- Joins a table clamp's arm to the base of a fluting machine, so that the arm can face the front or the side edge of the table.
- Datum: top of the base's deck, on the axis of an 11 mm hole.
- Deck: grey iron, 6 mm thick here. Below it is a flat seat 16 mm across, with 12 mm of height above the table.
- Arm: its end is 7 mm thick and hangs on a 5 mm rivet. The rivet's axis is level, crosses the hole's axis and lies 11 mm above the deck. The arm's end swings within 8 mm of the rivet's axis.
- Motion: at least 90° about the hole, by hand; it must not fall out when slack.
- Load: 1,500 N, pulling the rivet straight down towards the deck.
- 3,000 a year.

The clamp's pull presses the swivel on to the deck, so a disc carries it: 25 mm across, over an 11 mm hole, it bears 1,500 / 396 = 3.8 MPa. What holds it from below only has to keep it captive.

That is a 5.2 mm tenon, riveted over a bought 15 mm washer. Cast iron would crack when spread, so the swivel is forged in mild steel. The 10.7 mm shank ends in a shoulder 6.2 mm below the deck's top. The washer seats on that shoulder, and the swivel keeps 0.2 mm of play however hard it is riveted.

Above the disc stand two ears with an 8.6 mm slot between them, which gives the arm 0.8 mm on each side. Its floor is 8.5 mm below the rivet's axis, just clear of the arm. Each ear is 4.7 mm thick and bears 32 MPa at the rivet.

The forging is tumbled, its shank turned, the slot milled and the holes drilled, then japanned.

CAD program (OpenSCAD, mm):

```openscad
// Swivel.

$fn = 96;

FORGE_DRAFT = 6;
END_PLAY = 0.2;
BEARING_PLAY = 0.3;
SEAT_T = 6;
DISC_D = 25;
DISC_T = 2.5;
HINGE_Z = 11;
EARS_W = 18;
GAP_W = 8.6;
SHANK_D = 11;
RIVET_D = 5;
// ISO 7093 M5, riveted against the shank's shoulder
SWIVEL_WASHER = [5.3, 15, 1.2];
SWIVEL_PEEN = [7.5, 1.2];
EPS = 0.01;

function arc(centre, r, from, to, steps = 24) =
    [for (i = [0 : steps])
        let (a = from + (to - from) * i / steps)
        centre + r * [cos(a), sin(a)]];

// The section of a tenon that is riveted over a washer, from its shoulder to the axis.
function peened(shoulder, way, plate, head) =
    let (
        tenon = (plate[0] - 0.1) / 2,
        face = shoulder + way * plate[2],
        end = face + way * head[1],
        r = head[1] - 0.2
    )
    concat(
        [[tenon, shoulder], [tenon, face], [head[0] / 2, face]],
        arc([head[0] / 2 - r, end - way * r], r, 0, way * 90),
        [[0, end]]
    );

module forging() {
    half = (DISC_D + 1) / 2;
    draft = half * tan(FORGE_DRAFT);
    bottom = -2.8;
    top = DISC_T + 1.3;
    rotate([90, 0, 90])
        linear_extrude(2 * DISC_D, center = true)
            polygon([
                [-half, bottom + draft], [0, bottom], [half, bottom + draft],
                [half, top - draft], [0, top], [-half, top - draft]
            ]);
}

module ears_outline() {
    r = 6;
    top = HINGE_Z + 7;
    lean = atan((9.5 - 6.5) / (top - 0.5));
    // centre of the rounding, tangent to the top and to the leaning side
    x = 6.5 + r * tan(lean) - r / cos(lean);
    polygon(concat(
        [[-9.5, 0.5], [9.5, 0.5]],
        arc([x, top - r], r, lean, 90),
        arc([-x, top - r], r, 90, 180 - lean)
    ));
}

module ears() {
    r = 1.5;
    y = EARS_W / 2 - r;
    inset = y * tan(FORGE_DRAFT) + r / cos(FORGE_DRAFT);
    // [inset of the outline, distance from the middle plane]: the draft, then the rounded edge
    flank = concat(
        [[EPS * tan(FORGE_DRAFT), EPS]],
        arc([inset, y], r, 180 - FORGE_DRAFT, 90)
    );
    rotate([90, 0, 0])
        hull()
            for (p = flank)
                linear_extrude(2 * p[1], center = true)
                    offset(delta = -p[0])
                        ears_outline();
}

module swivel_top() {
    intersection() {
        cylinder(d = DISC_D, h = 5);
        forging();
    }
    ears();
}

SWIVEL_RIVET = peened(-SEAT_T - END_PLAY, -1, SWIVEL_WASHER, SWIVEL_PEEN);

shank = (SHANK_D - BEARING_PLAY) / 2;
neck = SWIVEL_RIVET[0][1];

module stem() {
    rotate_extrude()
        polygon(concat([[0, EPS], [shank, EPS], [shank, neck]], SWIVEL_RIVET));
}

module gap() {
    translate([-15, -GAP_W / 2, DISC_T])
        cube([30, GAP_W, 25 - DISC_T]);
}

module rivet_hole() {
    translate([0, 0, HINGE_Z])
        rotate([90, 0, 0])
            cylinder(d = RIVET_D + 0.1, h = 2 * EARS_W, center = true);
}

difference() {
    union() {
        swivel_top();
        stem();
    }
    gap();
    rivet_hole();
}
```
